On slopes our pumps may suck air, because both outlets of the oil tank lie near one corner of its floor. I want a cover over them, so that they draw from the tank's middle.

Take the rear outlet as datum. The other outlet is 65 mm ahead, and both are 30 mm across. The tank's right wall is 37 mm to the right and its front wall 133 mm ahead. The tank's middle is 152 mm left and 110 mm behind. A drain of 18 mm diameter, 45 mm left and 110 mm ahead, must stay uncovered. The return filter hangs 76 mm above the floor, 80 mm left and 255 mm behind.

Flat plates will shut the cover's two ends; the left one leaves the rear 120 mm open. The flow is 75 l/min and should stay under 0.4 m/s. It is always under oil. 60 a year.

The cover is an upturned channel, folded from 3 mm S235 with two bends and welded to the tank's floor. It starts 150 mm left of the datum, so its open end lies at the tank's middle, and it runs 175 mm to the right, past both outlets.

Fore and aft it measures 260 mm, from 170 mm behind the datum to 90 mm ahead. The front wall thus clears the outlet, and the drain stays 11 mm outside.

The height is 40 mm. Inside the walls the mouth is 117 x 37 mm, so 75 l/min enter at 0.00125 / 0.00433 = 0.29 m/s. A lower cover would draw faster, and a higher one would run dry sooner.

One weak spot remains: the middle of the mouth is about 160 mm from the return filter's axis, where the bare rear outlet is 267 mm away. The mouth faces away from the filter, but froth in the returning oil has a shorter way to the pumps. On the first machine, look for bubbles through a clear piece of suction hose at full flow. If there are any, weld an upright plate to the floor between filter and cover, higher than the filter's lower end and reaching left past the mouth.

I leave the steel bare. Oil keeps it from rusting, and paint could flake off straight into the pumps.

CAD program (build123d, mm):

```python
"""Suction hood. Covers both outlets, so that they draw from the middle of the floor, at 0.3 m/s. Its mouth lies nearer to the return filter than the outlets do, but faces away from it.

x points right, y ahead and z up from the tank's floor; the datum, the rear outlet, lies at (215, 1485, 0).
"""

import math
from build123d import *

TANK_T = 3
SUCTION_HOOD = (65, 240, 1315, 1575, 40)


def rounded(points, closed=True):
    """The wire through an outline's corners, with their radii and chamfers."""
    at, joints = [Vector(*p[:2]) for p in points], []
    for k, p in enumerate(points):
        r = p[2] if len(p) > 2 and (closed or 0 < k < len(at) - 1) else 0
        if not r:
            joints.append([at[k]])
            continue
        a, b = (at[k - 1] - at[k]).normalized(), (at[(k + 1) % len(at)] - at[k]).normalized()
        half = math.acos(a.dot(b)) / 2
        reach = r / math.tan(half) if r > 0 else -r
        crest = [at[k] + (a + b).normalized() * (r / math.sin(half) - r)] if r > 0 else []
        joints.append([at[k] + a * reach, *crest, at[k] + b * reach])
    edges = []
    for k, joint in enumerate(joints):
        if len(joint) > 1:
            edges.append(Edge.make_three_point_arc(*joint) if len(joint) == 3 else Edge.make_line(*joint))
        following = joints[(k + 1) % len(joints)][0]
        if (closed or k < len(joints) - 1) and (following - joint[-1]).length > 1e-6:
            edges.append(Edge.make_line(joint[-1], following))
    return Wire(edges)


def outline(points):
    face = Face(rounded(points))
    return face if face.normal_at().Z > 0 else -face


def beside(points, distance, closed=False):
    """The corners of the line that runs at a distance to the left of the given one."""
    at, moved = [Vector(*p[:2]) for p in points], []
    for k, p in enumerate(at):
        ways = [(b - a).normalized() for a, b, there in ((at[k - 1], p, k > 0), (p, at[(k + 1) % len(at)], k < len(at) - 1)) if there or closed]
        a, b = (Vector(-w.Y, w.X) for w in (ways[0], ways[-1]))
        q = p + (a + b) * (distance / (1 + a.dot(b)))
        moved.append((q.X, q.Y))
    return moved


def folded(points, t, r):
    """The section of a bent sheet: points are one face, the metal lies to their left, r is the inner radius unless a corner has its own."""
    near, far = [], []
    for k, (p, q) in enumerate(zip(points, beside(points, t))):
        inner = p[2] if len(p) > 2 else r
        if 0 < k < len(points) - 1:
            a, b = points[k - 1], points[k + 1]
            left = (p[0] - a[0]) * (b[1] - p[1]) > (p[1] - a[1]) * (b[0] - p[0])
            p, q = (*p[:2], inner + t * left), (*q, inner + t * (not left))
        near.append(p)
        far.append(q)
    return outline(near + far[::-1])


left, right, rear, front, height = SUCTION_HOOD
with BuildPart() as part:
    with BuildSketch(Plane.YZ.offset(left)):
        add(folded([(front, 0), (front, height), (rear, height), (rear, 0)], TANK_T, 5))
    extrude(amount=right - left)

result = part.part
```
